- Drives the first gear stage of a robot's swivel from a servo motor.
- Datum: the motor's mounting face, with distances along its shaft.
- Shaft: 35 mm thick, 65 long, with a 10 mm key that stands 3 mm proud and lies from 22 to 58.5 mm, and an M8 thread in its end.
- Mating gear: 108 teeth, module 2.5, 20° pressure angle, 22 mm wide. It lies from 85 to 107 mm, wholly beyond the shaft's end, on an axis 165 mm away.
- Room: a bore of 76 mm round the shaft's axis, closed at 114 mm.
- Torque 57 N m at peak in both directions; up to 3,500 rpm; grease.
- The motor must come off with the pinion on it.
- Needed: 150 a year.

The 165 mm centre distance leaves 24 teeth. At 57 N m the tooth force is 57 / 0.03 = 1,900 N, about 100 MPa of root bending over the gear's 22 mm. I make the teeth 26 mm wide, so they overlap the gear by 2 mm at each end.

As the gear lies beyond the shaft, the teeth sit on solid metal and only the hub is bored, 50 mm deep. An M8 screw through the solid end pulls the pinion against the shaft's end, with its head sunk. The hub is 52 mm, just under the 53.75 mm root circle, so the hob runs out freely.

The keyway is blind, and a slotting tool needs somewhere to stop. A 12 mm cross hole at its end gives that; 5 mm of hub remain over the key. The material is 42CrMo4: turned, slotted and hobbed, with induction-hardened teeth and a ground bore.

The model, in CadQuery:

```python
"""Pinion. Its toothed end is on z = 0, 109 mm from the motor's mounting face; z runs back toward the motor."""

import math
import cadquery as cq

CLEARANCE = 9  # M8
COUNTERBORE = 15
SHAFT = 35
SHAFT_L = 65
KEY = (10, 3)  # DIN 6885: width, height over the shaft
MODULE = 2.5
PINION_TEETH = 24
MOTOR1_PAD = 135
EDGE = 0.5

PINION_Z = 26
PINION_W = 26
PINION_L = 94
PINION_HUB = 52
BACKLASH = 0.12
PINION_FLOOR = MOTOR1_PAD - SHAFT_L - PINION_Z
KEYWAY = (KEY[0], SHAFT / 2 + KEY[1] + 0.3, PINION_FLOOR + 7)  # DIN 6885: width, reach from the axis, lower end
KEYWAY_RELIEF = 12  # a cross hole at the keyway's blind end, in which the slotting tool runs out


def polar(length, angle):
    return length * math.cos(angle), length * math.sin(angle)


def tooth_gaps(teeth, width):
    """What the hob takes out: involute flanks of 20 degrees, with a tooth on +x."""
    pitch_r = MODULE * teeth / 2
    base_r, root_r = pitch_r * math.cos(math.radians(20)), pitch_r - 1.25 * MODULE

    def involute(r):
        return math.tan(math.acos(base_r / r)) - math.acos(base_r / r)

    def half(r):
        return (math.pi * MODULE / 2 + BACKLASH) / (2 * pitch_r) - involute(pitch_r) + involute(max(r, base_r))

    low = max(base_r, root_r + 0.3 * MODULE)
    radii = [low + (pitch_r + 1.2 * MODULE - low) * k / 4 for k in range(5)]
    left, right = [[polar(r, side * half(r)) for r in radii] for side in (1, -1)]
    roots = [polar(root_r, side * half(low) * 0.8) for side in (1, -1)]
    gap = (
        cq.Workplane("XY", origin=(0, 0, -1))
        .moveTo(*left[0])
        .spline(left[1:], includeCurrent=True)
        .lineTo(*right[-1])
        .spline(right[-2::-1], includeCurrent=True)
        .lineTo(*roots[1])
        .lineTo(*roots[0])
        .close()
        .extrude(width + 2)
    )
    return cq.Workplane("XY").polarArray(0, 180 / teeth, 360, teeth).eachpoint(gap.val())


tip_r, hub_r, bore_r = MODULE * (PINION_TEETH + 2) / 2, PINION_HUB / 2, SHAFT / 2
width, reach, low = KEYWAY

# the turned piece, with its shaft screw's hole
pinion = (
    cq.Workplane("XZ")
    .polyline([
        (0, 0),
        (tip_r - EDGE, 0),
        (tip_r, EDGE),
        (tip_r, PINION_W - EDGE),
        (tip_r - EDGE, PINION_W),
        (hub_r, PINION_W),
        (hub_r, PINION_L - EDGE),
        (hub_r - EDGE, PINION_L),
        (bore_r + EDGE, PINION_L),
        (bore_r, PINION_L - EDGE),
        (bore_r, PINION_FLOOR),
        (0, PINION_FLOOR),
    ])
    .close()
    .revolve(360, (0, 0, 0), (0, 1, 0))
    .faces("<Z")
    .workplane(origin=(0, 0, 0))
    .cboreHole(CLEARANCE, COUNTERBORE, 9)
)

# keyway relief
relief = (
    cq.Workplane("YZ", origin=(PINION_HUB / 4, 0, low))
    .circle(KEYWAY_RELIEF / 2)
    .extrude(PINION_HUB / 4 + 0.5)
)
keyway = cq.Workplane("XY", origin=(0, 0, low)).box(reach, width, PINION_L, centered=(False, True, False))

result = pinion.cut(relief).cut(tooth_gaps(PINION_TEETH, PINION_W)).cut(keyway)
```
